- Job: floor and rear wall of a 5.9 kg benchtop dilutor. Origin: on the bench, under the middle of the case's front, y rearward, z up, mm. The case's bottom edge is at z 3 at the rear and 4.6 at the front.
- A bearing plate, 128 wide, y 12 to 60, stands on the floor at z 10. M3 screws enter it from below at (±45, 17) and (±51, 31); the latter also hold feet.
- Rear feet: M3 at (±51, 158). All feet are 8 high.
- Circuit board on M3 standoffs at (±57, 74.5) and (±57, 141.5). Its serial socket faces rearward at x -20, z 17 to 31.
- Two M4 posts from the drives end at y 174, x ±52, z 162.
- Power socket: 12 across, x 35, z 62.
- The case slides over from the front. Inside it is 136 wide at the rear and 133 at the front, with rounded corners, and z 262 high. Fingers need 82 width above z 245.
- The motors need cooling air. 1,000 a year.

Floor and wall in one folded sheet keep sockets, board and feet in fixed relation without extra joints. I take 2 mm steel, laser-cut, folded three times, tumbled so that no edge cuts a hand, and powder-coated.

The floor lies at z 8 to 10 and the wall's outer face at y 176. Both are 132 wide. In front of y 70 the floor narrows to 128, because the case tapers and has rounded corners there.

A bare wall 250 mm high would flex when a plug is pushed in. A 12 mm flange down each side stiffens it, and the two M4 posts tie it to the drives at z 162. The flanges begin at z 40, with reliefs below, so they fold clear of the floor's bend.

Two rows of nine slots, 30 x 4, let air through low and high. A notch at the top makes room for the fingers.

CAD program (CadQuery, mm):

```python
"""Dilutor chassis."""

import cadquery as cq

CLEAR = {3: 3.4, 4: 4.5, 5: 5.5, 6: 6.6}
CLINCH = {3: (4.2, 6.3, 1.5), 4: (5.4, 7.9, 2)}  # shank, body, height
FOOT_H = 8
STANDOFF_H, BOARD_T = 8, 1.6
ROOT_R = 1.5
SHEET = 2
PLATE_T = 10
VENT_PITCH = 10
VENT_L = 30
VENT_W = 4
CASE_WALL = 3
HANDLE_W = 88
FINGER_LOW = 245
VALVE_Z = 222
PLUNGER_ARM_Z = 88
OVERRUN = 3
PAN_LOW, PAN_W, PAN_FRONT, PAN_NARROW, PAN_REAR, PAN_TOP = FOOT_H, 132, 6, 70, 176, 260
PAN_FLANGE = 12
PAN_FLANGE_LOW = 40
TIE_X = (-52, 52)
PAN_FEET, CASE_SCREWS = [(x, y) for y in (31, 158) for x in (-51, 51)], [(-45, 17), (45, 17)]
SPINE_W = 128
TOWER_H = 66
DECK_LOW = PLUNGER_ARM_Z + TOWER_H + OVERRUN
PUMP_BOARD_AT = (0, 121.5)
PUMP_BOARD_HOLES, PUMP_SERIAL, PAN_INLET_AT = [(x, y) for x in (-57, 57) for y in (-47, 20)], (-20,), (35, 62)


def front_plane(y):
    """A workplane in x and z at that depth; it extrudes toward the front."""
    return cq.Workplane("XZ", origin=(0, y, 0))


def level(z):
    return cq.Workplane("XY", origin=(0, 0, z))


def patch(x0, x1, y0, y1, radius):
    """A rounded rectangle, by its edges."""
    return (
        cq.Sketch()
        .push([((x0 + x1) / 2, (y0 + y1) / 2)])
        .rect(x1 - x0, y1 - y0)
        .reset()
        .vertices()
        .fillet(radius)
    )


def discs(plane, places, d):
    return plane.pushPoints(places).circle(d / 2).extrude(SHEET)


PUMP_BOARD_POSTS = [(PUMP_BOARD_AT[0] + x, PUMP_BOARD_AT[1] + y) for x, y in PUMP_BOARD_HOLES]


def elbow(plane, corner, along, up, leg, rise, thickness):
    """A sheet's section at one square bend: from its outer corner, leg one way and rise the other."""
    (a, b), t = corner, thickness

    def at(u, v):
        return (a + along * u, b + up * v)

    return (
        plane.moveTo(*at(leg, 0))
        .lineTo(*at(2 * t, 0))
        .tangentArcPoint(at(0, 2 * t), relative=False)
        .lineTo(*at(0, rise))
        .lineTo(*at(t, rise))
        .lineTo(*at(t, 2 * t))
        .tangentArcPoint(at(2 * t, t), relative=False)
        .lineTo(*at(leg, t))
        .close()
    )


DECK_Z = DECK_LOW + PLATE_T / 2
TIES = [(x, DECK_Z) for x in TIE_X]

pan = elbow(
    cq.Workplane("YZ", origin=(-PAN_W / 2, 0, 0)),
    (PAN_REAR, PAN_LOW), -1, 1, PAN_REAR - PAN_FRONT, PAN_FLANGE_LOW - PAN_LOW, SHEET,
).extrude(PAN_W)
for side in (-1, 1):
    pan = pan.union(
        elbow(level(PAN_FLANGE_LOW), (side * PAN_W / 2, PAN_REAR), -side, -1, PAN_W / 2, PAN_FLANGE, SHEET)
        .extrude(PAN_TOP - PAN_FLANGE_LOW)
    )

# the floor's front is as narrow as the bearing plate, and clears the case's inside corners
for x in (-PAN_W, SPINE_W / 2):
    pan = pan.cut(
        level(PAN_LOW).placeSketch(patch(x, x + PAN_W - SPINE_W / 2, 0, PAN_NARROW, ROOT_R)).extrude(SHEET)
    )
pan = pan.cut(discs(level(PAN_LOW), CASE_SCREWS + PAN_FEET[:2], CLEAR[3]))
pan = pan.cut(discs(level(PAN_LOW), PAN_FEET[2:] + PUMP_BOARD_POSTS, CLINCH[3][0]))

pan = pan.cut(discs(front_plane(PAN_REAR), [PAN_INLET_AT], 12.2))
pan = pan.cut(discs(front_plane(PAN_REAR), TIES, CLEAR[4]))

# bend reliefs
openings = [patch(x - 7, x + 7, PAN_FLANGE_LOW - 3, PAN_FLANGE_LOW, 1) for x in (-PAN_W / 2, PAN_W / 2)]
# room for the fingers under the handle
openings.append(patch(CASE_WALL - HANDLE_W / 2, HANDLE_W / 2 - CASE_WALL, FINGER_LOW, PAN_TOP + 10, 5))
# the board's DE-9 sockets
board_top = PAN_LOW + STANDOFF_H + BOARD_T
for x in PUMP_SERIAL:
    centre = PUMP_BOARD_AT[0] + x
    openings.append(patch(centre - 16.5, centre + 16.5, board_top - 1, board_top + 13.5, 1))
for opening in openings:
    pan = pan.cut(front_plane(PAN_REAR).placeSketch(opening).extrude(SHEET))

# vents
pan = pan.cut(
    front_plane(PAN_REAR)
    .pushPoints([(i * VENT_PITCH, z) for z in (105, VALVE_Z) for i in range(-4, 5)])
    .slot2D(VENT_L, VENT_W, 90)
    .extrude(SHEET)
)

result = pan
```
